- Job: carry light from LEDs at the two long edges of a panel light across its face and send it out at the front, the darkest part at least two thirds as bright as the brightest.
- The window in front is 329.5 x 215.5 mm; its frame should overlap the plate by 2 mm or more.
- LEDs of 3.0 x 1.4 mm stand 0.5 mm from each long edge, on boards that follow the plate as it grows.
- Between the short sides' bosses there is 337.7 mm, less 0.25 mm of white tape on each short edge. The other way there is room for 221 mm.
- A diffuser lies in front, a white reflector behind.
- It runs up to 25 K above the room.
- Yearly need: 20,000.

Clear acrylic absorbs little over the 110 mm from edge to middle. The plate is 336 x 220 mm, which puts 2.25 mm or more behind the frame. It is 3 mm thick, as much as the LEDs' longer side.

Light stays inside by total reflection until it meets a mark. The marks are 120 V-grooves in the back, 0.2 mm wide and 0.1 mm deep, running the width of the window. Near the lit edges they are about 2.8 mm apart, in the middle 1.3 mm, because less light arrives there. I estimate 0.95 from darkest to brightest, but 0.74 if the depth is 0.02 mm off; this must be tested.

Injection moulding forms the grooves with the plate, so no printing step follows. The tool is polished, and the gate lies on a short, unlit edge. The edges have no draft, so that light enters squarely.

Warming by 25 K adds 336 x 0.00007 x 25 = 0.6 mm, and 1.2 mm is free. Nothing is screwed through it.

The model, in FreeCAD:

```python
"""Light guide. V-grooves on its back scatter the light out; they are shallow and lie closer toward the middle, so that the face is even within 10%"""

import FreeCAD as App
import Part
from FreeCAD import Vector

window_w = 329.5
window_h = 215.5
guide_w = 336
guide_h = 220
guide_t = 3
groove_w, groove_deep, groove_count, groove_grading = 0.2, 0.1, 60, 0.3
groove_ys = [s * window_h / 2 * (1 - groove_grading + groove_grading * f**2) * f for s in (-1, 1) for f in ((k + 0.5) / groove_count for k in range(groove_count))]

guide = Part.makeBox(guide_w, guide_h, guide_t, Vector(-guide_w / 2, -guide_h / 2, 0))
guide = guide.makeFillet(1, [e for e in guide.Edges if abs(e.tangentAt(e.FirstParameter).z) > 0.99])

grooves = []
for y in groove_ys:
    outline = Part.makePolygon([
        Vector(-window_w / 2, y - groove_w / 2, guide_t),
        Vector(-window_w / 2, y, guide_t - groove_deep),
        Vector(-window_w / 2, y + groove_w / 2, guide_t),
        Vector(-window_w / 2, y - groove_w / 2, guide_t),
    ])
    grooves.append(Part.Face(outline).extrude(Vector(window_w, 0, 0)))

result = guide.cut(grooves)
Part.show(result)
```
